A toy car's body rests on two small spring struts. Please design the lower half, which guides the plunger; 100,000 a year.

All distances run along the strut from its lower eye. The eye swings a few degrees on a 4.72 mm cross axle and has 8 mm of width. The plunger's rod is 3.8 mm thick. Its tip stands at 21 mm when the strut is extended and must be stopped at 16 mm. Two sprung barbs near the tip, 1.9 mm wide and 5.05 mm across, point both ways along the axle and have to catch at 24 mm so that the strut can't come apart. They can fold in to 4.1 mm. The coil spring, 6.6 mm outside and 5.6 mm inside, rests at 33 mm.

The spring pushes with up to 4.2 N. A child leaning on the tail adds up to about 18 N on the bottomed strut. Keep within 8 mm across.

The sleeve is guide, spring seat and both end stops in one, so I mould it in ABS. The acetal-like slip of a bearing isn't needed for a 5 mm stroke.

The bore is 4.1 mm at its floor, 16 mm from the eye, and widens slightly toward the mouth as its slide needs. The folded barbs just pass. Two windows, 2.4 mm wide, let them spring out, and the windows' ends at 24 mm hold them.

The outside is 7.3 mm and ends at 33 mm, where its rim carries the whole spring wire. Between eye and floor a second slot avoids a thick lump of plastic. It leaves a floor 1.5 mm thick: 18 N over two edges of 3.8 x 1.5 mm is 1.6 MPa in shear.

The eye's hole is 5.1 mm, so it swings freely on the axle. The mould halves form eye and windows.

CAD program (CadQuery, mm):

```python
"""Strut sleeve."""

import math
import cadquery as cq

PITCH = 8
GAP = 0.1  # the eye ends this far inside its 8 mm of width on each side
THICK = PITCH - 2 * GAP  # along a hole
WIDE = 7.4
HOLE_D = 4.85  # at its waist, before EYE_PLAY is added
COUNTERBORE_D, COUNTERBORE_DEPTH = 6.2, 0.8
TUBE_D = 7.3
DRAFT = 0.6
SLOPE = math.tan(math.radians(DRAFT))
OVER = 0.3  # cutters run this far past a face
CHEEK = 1.5
EYE_PLAY = 0.25
SLEEVE_LENGTH, SLEEVE_FLOOR, SLEEVE_BORE, WINDOW_END, WINDOW_WIDTH = 33, 16, 4.1, 24, 2.4


def pin_hole(play=0.0):
    """The eye's hole along z, counterbored at both ends."""
    r, floor, end = (HOLE_D + play) / 2, THICK / 2 - COUNTERBORE_DEPTH, THICK / 2 + OVER
    half = [(r + SLOPE * floor, floor), (COUNTERBORE_D / 2, floor), (COUNTERBORE_D / 2 + SLOPE * (end - floor), end), (0, end)]
    profile = [(x, -z) for x, z in half[::-1]] + [(r, 0)] + half
    return cq.Workplane("XZ").polyline(profile).close().revolve(360, (0, 0), (0, 1))


def ring(length=THICK):
    """The round body about one hole, drafted both ways from z = 0."""
    r, end = WIDE / 2, length / 2
    far = r - SLOPE * end
    return (
        cq.Workplane("XZ")
        .polyline([(0, -end), (far, -end), (r, 0), (far, end), (0, end)])
        .close()
        .revolve(360, (0, 0), (0, 1))
    )


def sleeve_bore():
    r, end = SLEEVE_BORE / 2, SLEEVE_LENGTH + OVER
    far = r + SLOPE * (end - SLEEVE_FLOOR)
    return (
        cq.Workplane("XY")
        .polyline([(SLEEVE_FLOOR, 0), (end, 0), (end, far), (SLEEVE_FLOOR, r)])
        .close()
        .revolve(360, (0, 0), (1, 0))
    )


def window(x0, x1):
    """The upper half of a window's cutter, widening from z = 0."""
    spread = 2 * SLOPE * PITCH / 2
    return (
        cq.Workplane("XY", origin=((x0 + x1) / 2, 0, 0))
        .rect(x1 - x0, WINDOW_WIDTH)
        .workplane(offset=PITCH / 2)
        .rect(x1 - x0 + spread, WINDOW_WIDTH + spread)
        .loft(ruled=True)
    )


tube = cq.Workplane("YZ", origin=(GAP, 0, 0)).circle(TUBE_D / 2).extrude(SLEEVE_LENGTH - GAP)
part = ring().union(tube)

for x0, x1 in ((PITCH / 2 + GAP, SLEEVE_FLOOR - CHEEK), (SLEEVE_FLOOR + GAP, WINDOW_END)):
    upper = window(x0, x1)
    part = part.cut(upper).cut(upper.mirror("XY"))

result = part.cut(pin_hole(EYE_PLAY)).cut(sleeve_bore())
```
